We need the back half of the cuff of a robotic hand. It closes the wrist and carries the supply socket, which is plugged in and out daily. Datum: wrist axis, mounting face z = 0, back of the hand toward +y.
- Front edge: meets the palm shell in the plane y = 2. There the cuff's half width is 27.5 mm at z = 8, 26 mm at z = 36 and about 35 mm at z = 54. Its back lies at about y = 27, 19 and 15.
- Ends: the wrist ring's shoulder at z = 8.1 and the back cover's edge at z = 54.1.
- Support: the aluminium frame's back face, y = 7, x ±19, z 12 to 48.
- Socket: at x = 0, z = 26, M12 thread 9 mm long with flats 11.2 mm apart, 15 mm flange inside and 15 mm nut outside. It must not reach past y = 27.5.
- 1,000 a year, indoors.

A curved shell at 1,000 a year suits injection moulding, and PC-ABS is tough enough for daily plugging. The wall is about 1.6 mm thick. The mould parts at y = 2, the edge toward the palm shell, and the sides lean 1.5° from there.

The socket stands in an oval dish, because on the cuff's surface its thread would reach past the limit. The dish's floor lies at y = 18.5, so the thread ends at 25.9. The floor takes the 15 mm nut. The hole has two flats 11.4 mm apart, which stop the socket turning when the plug's ring is tightened. The dish's rim is rounded to 1.5 mm.

Four bosses, 4.4 mm across at their feet, stand on the frame at x ±15, z 17 and 43. Their cored holes, 1.65 mm wide and 7 mm deep, take 2.2 mm tapping screws from the frame's side, so no screw shows outside. Gaps of 0.2 mm separate the cover from ring and back cover.

The model, in build123d:

```python
"""Wrist cover."""

import functools
import math
from bisect import bisect
from itertools import accumulate
from build123d import *

ADD, CUT, KEEP = Mode.ADD, Mode.SUBTRACT, Mode.INTERSECT
WALL = 1.6
DRAFT = 1.5
PARTING, RING_HEIGHT, CUFF_TOP, SEAM = 2, 8.1, 53.9, 0.2
PALM_ROWS = [(z, x0, x1, y0, y1, front, back, PARTING) for z, x0, x1, y0, y1, front, back in [
    (6, -27.5, 27.5, -27.5, 27.5, 2.1, 1.95),
    (18, -27.5, 27.5, -27, 25.5, 2.1, 2),
    (36, -26, 26, -24.5, 19, 2.4, 2.6),
    (45, -29.5, 29.5, -24.8, 16.5, 2.8, 3.4),
    (55, -35.8, 35.6, -25.5, 15, 3.3, 4.6),
    (70, -38.5, 37.5, -25.5, 15, 3.3, 5),
    (79, -39, 38.2, -24.5, 15, 3.3, 5),
    (96, -39.7, 39.4, -15.2, 15, 5, 5),
    (124, -40.3, 40.4, -13.8, 15, 5, 5),
    (133, -39.6, 40.2, -12.6, 14.5, 5, 5),
    (143, -38.2, 39.8, -10.8, 13, 5, 5)]]
CROWN = [(45, 130.5, 0), (27, 137, 30), (-27, 138.3, 30), (-45, 133.5, 0)]  # the palm's top at the parting: x, z, radius
SOCKET_Z = 26
SOCKET_SEAT = 18.5
DISH_BLEND = 1.5
DISH_Z, DISH_ROWS = 29.5, [(0, 11.6, 11.2), (11.5, 21, 14.6)]  # round the socket: height over its seat, half width, half length
FRAME_BACK = 7
CUFF_SCREWS = [(x, z) for x in (-15, 15) for z in (17, 43)]


def across(axis, at):
    """The sketch plane square to an axis; it shows (y, z), (x, z) or (x, y)."""
    return {"x": Plane.YZ.offset(at), "y": Plane.XZ.offset(-at), "z": Plane.XY.offset(at)}[axis]


def outline(*corners):
    """A polygon; a third number rounds that corner."""
    with BuildSketch() as sketch:
        Polygon(*[corner[:2] for corner in corners], align=None)
        for a, b, radius in (corner for corner in corners if len(corner) == 3 and corner[2]):
            fillet(sketch.vertices().sort_by_distance((a, b, 0))[0], radius)
    return sketch.sketch


def prism(sketch, axis, start, end, mode=ADD):
    extrude(across(axis, start) * sketch, end - start, dir=[float(axis == name) for name in "xyz"], mode=mode)


def taper(axis, *sections, mode=ADD):
    """A ruled loft through (place, sketch) pairs."""
    loft([across(axis, at) * sketch for at, sketch in sections], ruled=True, mode=mode)


def section_of(row, lean, side):
    """Two half superellipses that meet on the widest line and lean in from it; side keeps only the back (1) or the front (-1)."""
    z, x0, x1, y0, y1, front, back, mid = row
    centre, half, spans, edges = (x0 + x1) / 2, (x1 - x0) / 2, 16 if side else 10, []
    for high, power in ((y1 - mid, back), (y0 - mid, front)):
        inward, turns = lean * abs(high), [k * math.pi / 400 for k in range(401)]
        rise = [math.sin(t) ** (2 / power) if 0 < k < 400 else 0 for k, t in enumerate(turns)]
        fine = [(centre + (half - inward * r) * math.copysign(abs(math.cos(t)) ** (2 / power), math.cos(t)), mid + high * r) for t, r in zip(turns, rise)]
        run = [0, *accumulate(map(math.dist, fine, fine[1:]))]
        spots = [(bisect(run, s := run[-1] * k / spans) - 1, s) for k in range(1, spans)]
        points = [fine[0], *([a + (b - a) * (s - run[i]) / (run[i + 1] - run[i]) for a, b in zip(fine[i], fine[i + 1])] for i, s in spots), fine[-1]]
        ways = [Vector(-inward, way * high).normalized() * (run[-1] / spans) for way in (1, -1)]
        edges.append(Edge.make_spline([Vector(x, y, z) for x, y in points], ways, parameters=list(range(spans + 1)), scale=False))
    return Wire([edges[side < 0], Edge.make_line((x0, mid, z), (x1, mid, z))] if side else edges)


def evened(rows, count=22):
    """Rows at even steps, on curves that pass through the given ones and never overshoot them."""
    steps = [math.hypot(b[0] - a[0], max(abs(v - u) for u, v in zip(a[1:5], b[1:5]))) for a, b in zip(rows, rows[1:])]
    rates = [[(v - u) / h for u, v in zip(a, b)] for a, b, h in zip(rows, rows[1:], steps)]
    slopes = [rates[0], *([2 * p * q / (p + q) if p * q > 0 else 0 for p, q in zip(a, b)] for a, b in zip(rates, rates[1:])), rates[-1]]
    for i in range(count):
        s, k = i * sum(steps) / (count - 1), 0
        while k < len(steps) - 1 and s > steps[k]:
            s, k = s - steps[k], k + 1
        t, h = s / steps[k], steps[k]
        yield [(1 + 2 * t) * (1 - t) ** 2 * a + t * (1 - t) ** 2 * h * p + t * t * (3 - 2 * t) * b + t * t * (t - 1) * h * q
               for a, b, p, q in zip(rows[k], rows[k + 1], slopes[k], slopes[k + 1])]


def skin(rows, wall=0.0, side=0):
    """A smooth solid through rows. With a wall it lies that far inside, and runs past the ends and the parting."""
    inner = []
    for k, row in enumerate(rows):
        a, b = rows[max(k - 1, 0)], rows[min(k + 1, len(rows) - 1)]
        edges = [row[i] + wall * math.hypot(1, (b[i] - a[i]) / (b[0] - a[0])) * (1 if i % 2 else -1) for i in range(1, 5)]
        past = 0.5 * (wall > 0)
        inner.append((row[0] + past * ((k == len(rows) - 1) - (k == 0)), *edges, row[5], row[6], row[7] - side * past))
    return Solid.make_loft([section_of(row, math.tan(math.radians(DRAFT)) * abs(side), side) for row in evened(inner)])


def palm_limits(low, high=None, wall=0.0):
    """Trims the part to the heights between low and high, or the crown, with draft from the parting."""
    def front_view(inset):
        top = [(45, high - inset), (-45, high - inset)] if high else [(x, z - wall - 5 * inset, r) for x, z, r in CROWN]
        return outline((-45, low + inset), (45, low + inset), *top)
    taper("y", (PARTING - 32, front_view(0.35)), (PARTING, front_view(0)), (PARTING + 32, front_view(0.35)), mode=KEEP)


def cones(d, centres, start, end, mode, draft=1.0):
    """Bosses or cored holes along y, d across at start and opening toward end."""
    for centre in centres:
        base = Plane((centre[0], start, centre[1]), x_dir=(0, 0, 1), z_dir=(0, end - start, 0))
        add(Solid.make_cone(d / 2, d / 2 + abs(end - start) * math.tan(math.radians(draft)), abs(end - start), base), mode=mode)


def outer_face(form):
    return form.faces().sort_by(SortBy.AREA)[-1]


def dish(wall=0.0):
    """Cuts the oval hollow that the socket stands in."""
    sections = []
    for height, wide, long in DISH_ROWS:
        with BuildSketch(mode=Mode.PRIVATE) as oval, Locations((0, DISH_Z)):
            Ellipse(long + 0.8 * wall, wide + 0.6 * wall, rotation=90)
        sections.append(across("y", SOCKET_SEAT - wall + height) * oval.sketch)
    loft(sections, mode=CUT)


@functools.cache
def wrist_cover_form():
    with BuildPart() as form:
        add(skin(PALM_ROWS, side=1))
        palm_limits(RING_HEIGHT + SEAM, CUFF_TOP)
        dish()
        fillet(outer_face(form).inner_wires()[0].edges(), DISH_BLEND)
        prism(socket_section(0.2), "y", SOCKET_SEAT - WALL, SOCKET_SEAT + 1, CUT)
    return form.part


@functools.cache
def wrist_cover_room():
    with BuildPart() as room:
        add(skin(PALM_ROWS, WALL, 1))
        dish(WALL)
        cones(4.4, CUFF_SCREWS, FRAME_BACK, 30, CUT, 0.6)
        cones(1.65, CUFF_SCREWS, FRAME_BACK + 7, FRAME_BACK - 1, ADD, 0.6)
    return room.part


def socket_section(play=0.0):
    """GX12 panel cut-out: M12 with two flats."""
    with BuildSketch() as cut_out:
        with Locations((0, SOCKET_Z)):
            Circle(6 + play / 2)
            Rectangle(11.2 + play, 14, mode=KEEP)
    return cut_out.sketch


form = wrist_cover_form()
room = wrist_cover_room()

with BuildPart() as shell:
    add(form)
    add(room, mode=CUT)

result = shell.part
```
